This piece carries a hinged cargo basket from a car's 2 in hitch receiver. We need 12,000 a year, for outdoor use in road salt.

All distances run rearward from the hitch pin's axis. The receiver is 51.5 to 52.5 mm square inside. Its mouth is at 60 mm, and it is open for 95 mm ahead of the axis. A threaded 16 mm pin crosses level at mid-height, through a 24 mm square weld nut, 13 mm high, on the inside of one side wall.

At the rear, two hinge plates 51.6 mm apart lap the sides from 243 mm on. A spacer between them is welded to the shank's end at 288 mm. Behind that, the basket's beam swings about a pivot at 365 mm, and its corner sweeps a radius of 74.3 mm.

The bending moment at the mouth is 1.54 kN m at rest, and nothing may yield at 1.5 times that.

The receiver fixes the outside, so only wall and steel are left to carry the moment. I choose 50.8 mm square tube with a 4 mm wall in S355. Its section modulus is 10.2 cm³, so 1.54 kN m gives 151 MPa, and 1.5 times that is still well below 355. Coated, it measures about 50.9 mm and enters the tightest receiver.

It is 343 mm long. The rear end at 288 mm meets the spacer, clears the beam's corner by 2.7 mm and gives the hinge plates a 45 mm lap, with a 0.4 mm gap on each side for the weld root. The front end reaches 55 mm past the pin, so 115 mm sits in the receiver, and the weld nut can be reached through the open tip.

The 17 mm pin hole is drilled through both walls in one pass. Sawing and drilling are all it needs before welding and powder coating.

The model, in CadQuery:

```python
"""Shank, along z from the hitch pin's axis. z runs forward, so the brief's rearward distances are negative here."""

import cadquery as cq

PIN_HOLE = 17
SHANK, SHANK_CORNER = 50.8, 6
SHANK_WALL, SHANK_START, SHANK_TIP = 4, 77, 55
HITCH_AT = 365  # from the pivot to the hitch pin
SHANK_L = HITCH_AT + SHANK_TIP - SHANK_START


def rounded_bar(size, corner, start, end):
    return (
        cq.Workplane("XY", origin=(0, 0, start))
        .rect(size, size)
        .extrude(end - start)
        .edges("|Z")
        .fillet(corner)
    )


start = SHANK_TIP - SHANK_L
end = SHANK_TIP

tube = rounded_bar(SHANK, SHANK_CORNER, start, end).cut(
    rounded_bar(SHANK - 2 * SHANK_WALL, SHANK_CORNER - SHANK_WALL, start, end)
)
pin_hole = cq.Workplane("XZ").circle(PIN_HOLE / 2).extrude(SHANK, both=True)

result = tube.cut(pin_hole)
```
